A 210 kg machine rolls on two swivel casters and two fixed wheels, and this part holds one caster's bearings in the chassis. The chassis tube is 40 mm high, with 42 mm holes through its top and bottom walls. The caster's 15 mm stem turns in two 6002 bearings, 32 mm outside and 9 mm wide, with a sleeve 20 mm across and 32 mm long between their inner rings. The fork's collar turns 10 mm below the tube; above the tube, 25 mm round the axis is free, and 30 mm towards the fixed wheels. Take 1,030 N upward from the wheel, 27 mm off the axis. The part must come out for repair on a wet, gritty site. We need 400 a year.

The wheel pushes up, so a 50 mm flange, 6 mm thick, bears on the tube's underside and leaves 4 mm to the fork's collar. Only the boss's own weight and the caster's pull it down, when the machine is lifted. A circlip above the tube is enough for that, and lets the boss come out. Its lugs reach about 28 mm from the axis when it is spread, so they are turned towards the fixed wheels, where 30 mm is free. Its groove starts 46.6 mm from the foot, which leaves 0.6 mm for paint and the tube's tolerance.

The boss is turned from C45 bar. The 41.9 mm body slides into both tube walls, with 0.05 mm a side. A coat of paint would fill that, so the two holes are masked when the chassis is painted. Left bare, they would rust and hold the boss fast, so holes and body are greased when it goes in. Inside, a 27 mm bore leaves two shoulders 32 mm apart, matching the sleeve, so each bearing's outer ring has a stop. The seats are 0.02 mm under the bearings for a press fit. With the bearings' middles 41 mm apart, the offset load puts 1,030 x 27 / 41 = 680 N sideways on each. Under the circlip groove, 3.8 mm of wall remains.

The model, in build123d:

```python
"""Swivel boss. Two 6002 bearings in a flanged sleeve that a circlip keeps in the front tube"""

from build123d import *

CUT = Mode.SUBTRACT
PRESS = 0.02  # bearing seats are this much under the ring
TUBE_H = 40
BOSS_D, BOSS_L, BOSS_FLANGE_D, BOSS_FLANGE, BOSS_BORE = 41.9, 52, 50, 6, 27
BOSS_GROOVE_D = 39.5
BOSS_GROOVE_W = 1.85
BOSS_GROOVE = BOSS_FLANGE + TUBE_H + 0.6  # room for the tube's tolerance and paint
STEM_BEARING = (15, 32, 9)
STEM_SEATS = (1, 42)  # undersides of the two bearings, above the foot of the boss


def outline(corners):
    """A polygon; a corner's third number is its radius."""
    with BuildSketch() as sketch:
        Polygon(*[c[:2] for c in corners], align=None)
        for c in corners:
            if len(c) == 3 and c[2]:
                fillet(sketch.vertices().sort_by_distance((*c[:2], 0))[0], c[2])
    return sketch.sketch


def turned(profile, mode=Mode.ADD):
    """Revolves (diameter, z) or (diameter, z, corner radius) about Z."""
    revolve(Plane.XZ * outline([(p[0] / 2, *p[1:]) for p in profile]), Axis.Z, mode=mode)


seat, low, high, groove = STEM_BEARING[1] - PRESS, STEM_SEATS[0] + STEM_BEARING[2], STEM_SEATS[1], BOSS_GROOVE
with BuildPart() as part:
    turned([(seat + 1, 0), (BOSS_FLANGE_D, 0), (BOSS_FLANGE_D, BOSS_FLANGE), (BOSS_D, BOSS_FLANGE), (BOSS_D, BOSS_L - 1), (BOSS_D - 2, BOSS_L),
            (seat + 1, BOSS_L), (seat, BOSS_L - 0.5), (seat, high), (BOSS_BORE, high), (BOSS_BORE, low), (seat, low), (seat, 0.5)])
    turned([(BOSS_GROOVE_D, groove), (BOSS_FLANGE_D, groove), (BOSS_FLANGE_D, groove + BOSS_GROOVE_W), (BOSS_GROOVE_D, groove + BOSS_GROOVE_W)], CUT)

result = part.part
```
